- Insulates the front end of one stator tooth in a 200 V servo motor and carries the end turns of its coil.
- Datum: shaft axis and the end face of the tooth's stack. Twelve teeth, 30° apart.
- Papers and caps of neighbouring teeth keep 0.3 mm between them for resin. The wound teeth slide together endwise, and a tongue of 0.7 mm radius in each joint, 35.4 mm off the axis, must pass the cap.
- Tooth: 6.8 mm wide from 21.2 to 32.8 mm off the axis. Its shoe faces a 40 mm bore; shoes leave a 2.7 mm slot mouth (2 × 1.4 mm measured square to each tooth).
- Slot papers, 0.25 mm thick, start 22.1 mm off the axis and stand 1.8 mm out of the stack.
- The coil builds up 1.9 mm at its inner end and 4.7 mm at its outer end.
- Epoxy is poured round the winding. A rubber seal must press on the part outside a 67 mm circle, and any mark left by making the part must stay out of the resin.
- Room above the stack: 7 mm near the bore, 8 mm near the outside.
- Winding up to 130 °C. 360,000 a year.

The part has to hold wire, meet the papers and keep one face out of the resin. It is moulded in PA6-GF30, which is stiff enough to be wound on.

A saddle 2.4 mm high bridges the tooth. Its sides run straight for 1.8 mm, the height of the papers, and then round over at 0.6 mm, so each paper is backed right up to its edge. The paper stands 0.25 mm proud of the saddle's side, so the innermost turns still bear on that edge as they bend over; the saddle behind it keeps it from folding.

Two cheeks hold the turns. The inner one is 4.5 mm high, over 2.4 + 1.9 = 4.3 mm of saddle and coil; the outer is 7.3 mm, over 7.1 mm. Two ears reach 3 mm down round the shoe's tips with 0.03 mm play; they locate the cap on the tooth.

Behind the outer cheek stands a post. Its top lies outside the 67 mm circle, so it takes both the gate and the rubber seal. The post's back leans 3° outward, so that the mould's parting can climb to the gate.

The part in build123d (millimetres):

```python
"""Front coil former."""

import functools
from math import cos, radians, tan
from build123d import *

TEETH = 12
TOOTH_W, SHOE_AT, YOKE_AT, SLOT_MOUTH = 6.8, 21.2, 32.8, 2.8
TONGUE_R = 0.7
LINER_OUT = 1.8
LINER_AT = 22.1
PHASE_WEB = 0.3
FORMER_AT, FORMER_WALL, FORMER_PLAY, FORMER_DRAFT, EAR_L, SADDLE = 20.3, 1.5, 0.03, 0.5, 3, 2.4
INNER_CHEEK, OUTER_CHEEK = 4.5, 7.3
PEG_AT = 35
POST_W = 2.2
POST_BACK = 35.4
SHUT_OFF = 3


def slope(length, angle):
    return length * tan(radians(angle))


def drafted(sketch, depth, angle):
    """A level sketch drawn up by depth, or down if that is negative, narrowing by the draft angle."""
    level, solids = sketch.bounding_box().min.Z, []
    for face in sketch.faces():
        with BuildPart() as prism:
            extrude(face, amount=depth, dir=(0, 0, 1))
            draft(prism.faces().filter_by(Plane.XY, reverse=True), Plane.XY.offset(level), angle if depth > 0 else -angle)
        solids.append(prism.solid())
    return Part(solids)


def slot_side(x, gap):
    """How far from its tooth's middle a line lies at x, which runs that gap short of the slot's middle."""
    return slope(x, 180 / TEETH) - gap


LINER_GAP = PHASE_WEB / 2 / cos(radians(180 / TEETH))


def former_cheek(start, end, back):
    """From the slot's middle at start to the half width back at end."""
    front = slot_side(start, LINER_GAP)
    with BuildSketch() as cheek:
        Polygon((start, -front), (end, -back), (end, back), (start, front), align=None)
    return cheek.sketch


def post_back():
    """The back of the cap's post. It leans outward, since the mould's parting climbs it to the gate on top"""
    return Plane(Pos(POST_BACK, 0, OUTER_CHEEK) * Rot(0, 90 + SHUT_OFF, 0))


@functools.cache
def make_coil_former():
    """An end cap: z = 0 sits on the end of the stack, and two ears reach round the tips of the shoe."""
    shoe, flank, tip = SHOE_AT + FORMER_PLAY, TOOTH_W / 2 + FORMER_PLAY, SLOT_MOUTH / 2 - FORMER_PLAY
    ear = [(FORMER_AT, slot_side(FORMER_AT, tip)), (shoe, slot_side(shoe, tip)), (shoe, flank), (LINER_AT, flank), (LINER_AT, slot_side(LINER_AT, LINER_GAP)), (FORMER_AT, slot_side(FORMER_AT, LINER_GAP))]
    with BuildPart() as former:
        with BuildSketch(Plane.YZ.offset(LINER_AT - 0.5)):
            Trapezoid(TOOTH_W, SADDLE, 90 - FORMER_DRAFT, align=(Align.CENTER, Align.MIN))
            fillet(vertices().group_by(Axis.Y)[-1], SADDLE - LINER_OUT)
        extrude(amount=YOKE_AT - LINER_AT + 1)
        # The two cheeks, and a post behind the outer one
        add(drafted(former_cheek(FORMER_AT, LINER_AT, slot_side(LINER_AT, LINER_GAP)), INNER_CHEEK, FORMER_DRAFT))
        with BuildSketch(mode=Mode.PRIVATE) as outer:
            add(former_cheek(YOKE_AT, YOKE_AT + FORMER_WALL, slot_side(YOKE_AT, TONGUE_R)))
            with Locations((PEG_AT, 0)):
                Rectangle(POST_W, POST_W)
        add(drafted(outer.sketch, OUTER_CHEEK, FORMER_DRAFT))
        split(bisect_by=post_back(), keep=Keep.BOTTOM)
        for side in (1, -1):
            with BuildSketch():
                Polygon(*[(x, side * y) for x, y in ear][::side], align=None)
            extrude(amount=-EAR_L)
    return former.part


result = make_coil_former()
```
